The brush roller of a cleaning robot lifts out for cleaning, and this is the piece at its driven end. It is fixed in the roller's core for good and plugs into the gearbox by hand.

Measure outward from the core's end face. The core is 16 mm round, with a 5.4 mm square hole right through. Brush strips slide into grooves along it, with feet reaching out to 6.5 mm radius, and must not creep out at this end. The housing wall has a 7.4 mm passage from 5.2 to 7.0 mm, open toward the floor, so that the roller drops in and out from below. The gearbox's socket is 4.8 mm square, with its mouth at 8.1 mm and its floor at 12.5.

The roller turns at 1,200 rpm, with 0.25 N m in a jam. To take it out, the owner tilts it by 9 degrees while this end is still in the socket. Expect hair and wet dust. 60,000 a year.

Acetal suits a plug that is pushed in and out and rubs in its socket, and it moulds in one piece with no slide.

Toward the core there is a square tenon 8 mm long, slightly tapered and 0.04 mm over the hole's size at its root, so it presses in there and carries the torque by its shape. A flange 20 mm across and 2 mm thick covers the ends of the grooves and keeps the strips in.

Outward, a round 6.6 mm stem passes the wall with 0.4 mm to spare at the sides and above. The drive square is 4.6 mm, with 0.1 mm of play a side, and ends at 12 mm, half a millimetre short of the socket's floor. At 0.25 N m it sees 250 / (0.208 x 4.6³) = 12 MPa.

From 10 mm on, the square tapers by 18 degrees a side, twice the tilt, so that its tip stays clear as it leans. The full square behind the tip, 1.9 mm deep in the socket, still binds at about 5.5 degrees. The roller's far end leaves its seat just before that, at about 5.1, and the owner must then draw the roller out as it tilts. After 1 mm the square needs at most 4.6 / cos 9° + 0.9 x tan 9° = 4.8 mm, the socket's width, and leans the full 9 degrees. The price is that only about 2 mm of full square drives. A 2.6 mm core hole keeps tenon and stem from sinking.

The part in CadQuery (millimetres):

```python
"""Drive cap."""

import cadquery as cq

DRAFT = 0.5
PRESS = 0.04  # interference on a diameter
CORE_D = 16
ROLLER_TENON, ROLLER_SQUARE = 5.4, 4.6

cap = (
    cq.Workplane("XY")
    .circle((CORE_D + 4) / 2)
    .extrude(2)
    .faces("<Z")
    .workplane()
    .rect(ROLLER_TENON + PRESS, ROLLER_TENON + PRESS)
    .extrude(8, taper=DRAFT)
    .faces(">Z")
    .workplane()
    .circle(6.6 / 2)
    .extrude(5.5, taper=DRAFT)
    .faces(">Z")
    .workplane()
    .rect(ROLLER_SQUARE, ROLLER_SQUARE)
    .extrude(2.5)
    .faces(">Z")
    .workplane()
    .rect(ROLLER_SQUARE, ROLLER_SQUARE)
    .extrude(2, taper=18)  # crowned, so that the roller tilts out
)

bore = cq.Workplane("XY", origin=(0, 0, -8)).circle(2.6 / 2).extrude(14, taper=DRAFT)

result = cap.cut(bore)
```
